When a breaker's springs are fully charged, a fixed stop must lift the drive pawl out of its ratchet, so that the motor runs free. Distances run inward from the outer face of the 4 mm steel plate that holds the stop.

- The plate has a 6.00 mm hole, 53.5 mm from the cam shaft's axis.
- The pawl's tail sweeps past between 36.2 and 38.7 mm, and rides on the stop's side.
- A moving chain begins at 40.5 mm and must not be touched.
- A turning disc, 88 mm across on the cam shaft, lies in between.
- The pawl's light spring presses with well under 20 N.
- It must not work loose in 10,000 operations.
- Six other posts of this diameter go into the same breaker's plates, 7,000 a year in all.

This is a headed pin. With 7,000 posts of one diameter a year, cold heading from wire makes sense: the same wire and head serve all of them, and only the length changes. C10C heads well and is zinc-plated.

The pin reaches 39.5 mm in. That covers the pawl's tail with 0.8 mm to spare and stops 1 mm short of the chain.

Over the plate's 4 mm it measures 6.04 mm, a press fit in the 6.00 mm hole. A head of 9 × 2 mm sets the depth. Beyond the plate it is 5.95 mm.

At 20 N the tail bends it with an arm of about 33 mm, which gives some 32 MPa and 0.02 mm of deflection, so the pawl's lift stays true. At 53.5 mm from the axis, its side clears the 44 mm radius of the disc by 6.5 mm.

The part in build123d (millimetres):

```python
"""Pawl lifter. Reaches from the plate that holds it over the pawl's tail, and ends short of the chain."""

from build123d import *

SHEET = 4
RUN = 0.05
TIGHT = 0.04
LIFTER_L = 39.5
POST_D = 6


def shape(*corners):
    """A closed outline through corners (x, y) or (x, y, radius)."""
    points = [tuple(c)[:2] for c in corners]
    area = sum(a[0] * b[1] - b[0] * a[1] for a, b in zip(points, points[1:] + points[:1]))
    with BuildSketch(mode=Mode.PRIVATE) as outline:
        Polygon(*(points if area > 0 else points[::-1]), align=None)
        for x, y, radius in [c for c in map(tuple, corners) if len(c) == 3 and c[2]]:
            fillet(outline.vertices().sort_by_distance((x, y, 0))[0], radius)
    return outline.sketch


def lathe(*corners, mode=Mode.ADD):
    """Revolves the half section (r, z) about z."""
    revolve(Plane.XZ * shape(*corners), Axis.Z, mode=mode)


def stepped(*steps, start=0, bore=0, edge=0.3, lead_in=0):
    """Turns steps of (diameter, length) up z, with a chamfer at both ends, and one of lead_in at both mouths of the bore."""
    corners, z = [], start
    for d, length in steps:
        corners += [(d / 2, z), (d / 2, z + length)]
        z += length
    first, last, r = corners[0][0], corners[-1][0], bore / 2
    inside = [(r + lead_in, z), (r, z - lead_in), (r, start + lead_in), (r + lead_in, start)] if lead_in else [(r, z), (r, start)]
    lathe((first - edge, start), (first, start + edge), *corners[1:-1], (last, z - edge), (last - edge, z), *inside)


length = LIFTER_L

with BuildPart() as post:
    stepped((POST_D + 3, 2), (POST_D + TIGHT, SHEET), (POST_D - RUN, length - SHEET), start=-2)

result = post.part
```
